- A rolling body for a two-row self-aligning bearing; 36 go in each, 3.6 million a year.
- Measured from the bearing's centre along a line 8.75° off the middle plane, it runs between an inner raceway at 30.478 mm and an outer one at 41.5 mm.
- Both raceways are hollow along the roller, with a radius of 41.5 mm.
- Total gap across the roller when unloaded: 0.022 mm, held by matching rollers to rings.
- Along its axis it has 8.2 mm, between a guide ring's flank and the end of a cage window. Both need a square, flat end to bear on.
- Load: 3.0 kN in steady running, 6.8 kN in shocks. The shaft may tilt 1.5°, and load must not gather at the roller's ends.
- Greased.

The raceways leave room for an 11 mm barrel, and 8 mm of length gives 0.1 mm of play at each flat end.

Along the middle 6 mm the barrel has a radius of 40 mm, slightly rounder than the 41.5 mm raceways. The unloaded gap 3 mm from the middle is only 0.004 mm, so load soon spreads over this length. From there an R12 relief opens the gap to about 0.023 mm where the rounded corners begin, which keeps load off the ends when the shaft tilts.

At 6.8 kN the contact stress on the inner raceway is about 3.0 GPa, hence 100Cr6 at about 61 HRC.

Millions a year call for cold heading from wire. The shape suits the die: largest in the middle, no undercut, 0.3 mm rounded corners. Hardening, grinding of ends and barrel, and honing follow. Sorting by diameter then sets the gap.

CAD program (CadQuery, mm):

```python
"""Roller, drawn about its own middle, 35.99 mm from the bearing's centre, with z along its axis."""

from math import asin, cos, sin
import cadquery as cq

ROLLER_D = 11
ROLLER_L = 8
BARREL_R, BARREL_L = 40, 6  # the middle of the barrel, a little rounder than the raceways
RELIEF_R = 12  # from there to the corners, to keep the load off the ends
ROLLER_CORNER = 0.3

r, half = ROLLER_D / 2, ROLLER_L / 2
sweep = asin(BARREL_L / 2 / BARREL_R)
barrel_x = r - BARREL_R + BARREL_R * cos(sweep)

# centre of the upper relief arc, and the angle at which it runs into the corner
relief_x = r - BARREL_R + (BARREL_R - RELIEF_R) * cos(sweep)
relief_z = (BARREL_R - RELIEF_R) * sin(sweep)
angle = asin((half - ROLLER_CORNER - relief_z) / (RELIEF_R - ROLLER_CORNER))
corner_x = relief_x + RELIEF_R * cos(angle)
corner_z = relief_z + RELIEF_R * sin(angle)
end_r = relief_x + (RELIEF_R - ROLLER_CORNER) * cos(angle)  # flat of the end face

result = (
    cq.Workplane("XZ")
    .moveTo(0, -half)
    .lineTo(end_r, -half)
    .tangentArcPoint((corner_x, -corner_z), relative=False)
    .tangentArcPoint((barrel_x, -BARREL_L / 2), relative=False)
    .tangentArcPoint((barrel_x, BARREL_L / 2), relative=False)
    .tangentArcPoint((corner_x, corner_z), relative=False)
    .tangentArcPoint((end_r, half), relative=False)
    .lineTo(0, half)
    .close()
    .revolve(360, (0, 0, 0), (0, 1, 0))
)
```
